While a satellite hangs in the cleanroom, a ground cable feeds it through a socket behind one of its base beams. This part holds the socket.

Origin: on the beam's vertical inner face, at the height of the socket's seat underside. x runs along the beam, y up, z outward through the beam.

- Beam: two M4 threads at x = -13 and x = 22, both at y = 24. The beam ends at y = 35.
- Socket: axis vertical at x = 0, z = -52. It has an M30 body and a 40 mm flange that rests on top; its jam nut goes on from below.
- The plug comes from below, with up to 100 N either way.
- Launch: 8 g, with only the 60 g socket on it.
- Quantity: one a year.

The socket needs a level seat and the beam offers a vertical face, so the part is a plain angle. I cut it from 3 mm 5052-H32 sheet, which bends well, and fold it once with a 3 mm inside radius.

The seat is 60 mm wide and reaches 78 mm from the beam. The 30.5 mm hole then has 14.7 mm of metal at each side and 10.7 mm in front, and the 40 mm flange lies fully on it. The upright leg is 34 mm tall, which keeps it just under the beam's top edge, with two 4.5 mm holes for the M4 screws.

The plug's 100 N acts about 50 mm from the bend: 100 × 50 / (60 × 3²/6) = 56 MPa. The sheet yields near 190 MPa, so it needs no gusset.

The part in build123d (millimetres):

```python
"""Ground bracket."""

from itertools import pairwise
from build123d import *

CLEAR = {2.5: 2.9, 3: 3.4, 4: 4.5, 5: 5.5, 6: 6.6, 8: 9, 12: 13.5}  # clearance holes, ISO 273
BUS = 477
BUS_PANEL_T = 20
FRAME = BUS - BUS_PANEL_T
BEAM_T = 25
GROUND_AT = 380
GROUND_T = 3
GROUND_SCREWS = [(-13, 24), (22, 24)]
DOWN = (Align.CENTER, Align.CENTER, Align.MAX)
CUT = Mode.SUBTRACT


def rounds(d, z0, z1, spots=((0, 0),), mode=Mode.ADD):
    with Locations(*[(x, y, (z0 + z1) / 2) for x, y in spots]):
        Cylinder(d / 2, abs(z1 - z0), mode=mode)


def holes(d, z0, z1, spots=((0, 0),)):
    rounds(d, z0, z1, spots, CUT)


def cross_holes(d, depth, way, *spots, sink=0):
    """Holes drilled from the spots along way; sink is the diameter of a countersink."""
    with Locations(*[Location(Plane(spot, z_dir=-Vector(way))) for spot in spots]):
        Cylinder(d / 2, depth, align=DOWN, mode=CUT)
        if sink:
            Cone(d / 2, sink / 2, (sink - d) / 2, align=DOWN, mode=CUT)


def beside(corners, t):
    """The line that runs t to the left of the corners."""
    path = [Vector(c) for c in corners]
    left = [Vector(a.Y - b.Y, b.X - a.X).normalized() for a, b in pairwise(path)]
    return [p + (m + n) * (t / (1 + m.dot(n))) for p, m, n in zip(path, left[:1] + left, left + left[-1:])]


def folded(t, r, *corners, on=Plane.XY):
    """Section of bent sheet with inside radius r: one face runs through the corners, and the metal lies to its left."""
    path, other = [Vector(c) for c in corners], beside(corners, t)
    with BuildSketch(on) as strip:
        Polygon(*path, *other[::-1], align=None)
        for a, p, b, q in zip(path, path[1:], path[2:], other[1:]):
            left = (p - a).cross(b - p).Z > 0
            fillet(strip.vertices().sort_by_distance(p)[0], r + t * left)
            fillet(strip.vertices().sort_by_distance(q)[0], r + t * (not left))
    return strip.sketch


reach = FRAME - BEAM_T - GROUND_AT
with BuildPart() as bracket:
    extrude(folded(GROUND_T, 3, (34, 0), (0, 0), (0, -reach - 26), on=Plane.YZ), 30, both=True)
    holes(CLEAR[4], -GROUND_T, 0, GROUND_SCREWS)
    cross_holes(30.5, GROUND_T, (0, 1, 0), (0, 0, -reach))

result = bracket.part
```
